A walking robot needs a grip surface under each foot. The foot's underside is flat and symmetrical about its length. Measured from the ankle axis, it reaches 67 mm back and 138 mm forward, and its half width is 34 mm at the ankle and 38 mm at 98 mm ahead. Its middle is a metal plate that ends about 5 mm inside this outline. Round the plate, with a narrow gap between, runs the thin lower edge of a plastic shoe, flush with it. The grip surface is bonded to the plate alone. The whole loaded robot, 470 N, can stand on one foot, and a landing may double that. Floors are dry, smooth and indoors. Walking pushes mostly fore and aft. No more than 6 mm may be added to the robot's height, and the surface should not stick out beyond the foot. Left and right feet have the same outline. The yearly need is 2,000.

Grip on smooth dry floors and some give at landing point to natural rubber, moulded so that outline and tread come out together. The outline is symmetrical, so one mould serves both feet.

The sole is 5 mm thick. Sixteen grooves run across it, 12 mm apart, because the push comes fore and aft. Each is 3 mm wide and 1.5 mm deep, which leaves 9 mm lands that don't fold over and 3.5 mm of rubber above the groove.

The outline covers about 13,000 mm², and the grooves take a quarter of it. At 470 N the lands press with about 0.05 MPa, and with 0.1 MPa at a hard landing, which is little for rubber.

The edge draws in by 0.3 mm toward the floor and the groove sides lean by 10 degrees, so the piece leaves its mould easily. The upper face is plain, for bonding to the flat plate; its outer 5 mm or so lie unbonded under the shoe's edge.

The part in FreeCAD (millimetres):

```python
"""Sole."""

import math

import FreeCAD as App
import Part
from FreeCAD import Vector

SOLE_T = 5
SOLE_EDGE = [(-67, 0), (-60, 19), (-40, 32), (-10, 34), (35, 34), (65, 36), (98, 38), (122, 31), (134, 17), (138, 0)]
TREAD = (12, 16, 3, 1.5)  # grooves across the sole: pitch, number, width, depth


def footprint(inset):
    """The outline of the sole, so much smaller all round."""
    (x0, _), (x1, _) = SOLE_EDGE[0], SOLE_EDGE[-1]
    shrink = lambda x: x0 + inset + (x - x0) * (x1 - x0 - 2 * inset) / (x1 - x0)
    half = [(shrink(x), y * (1 - inset / 34)) for x, y in SOLE_EDGE]
    return half + [(x, -y) for x, y in half[-2:0:-1]]


def footprint_wire(inset, z):
    curve = Part.BSplineCurve()
    curve.interpolate(Points=[Vector(x, y, z) for x, y in footprint(inset)], PeriodicFlag=True)
    return Part.Wire([curve.toShape()])


pitch, count, width, depth = TREAD
sole = Part.makeLoft([footprint_wire(0.3, 0), footprint_wire(0, SOLE_T)], True, True)

middle = (SOLE_EDGE[0][0] + SOLE_EDGE[-1][0]) / 2
bottom = width / 2
top = bottom - depth / math.tan(math.radians(80))
grooves = []
for i in range(count):
    x = middle + (i - (count - 1) / 2) * pitch
    profile = Part.makePolygon([
        Vector(x - bottom, -50, 0),
        Vector(x + bottom, -50, 0),
        Vector(x + top, -50, depth),
        Vector(x - top, -50, depth),
        Vector(x - bottom, -50, 0),
    ])
    grooves.append(Part.Face(profile).extrude(Vector(0, 100, 0)))

result = sole.cut(grooves)
Part.show(result)
```
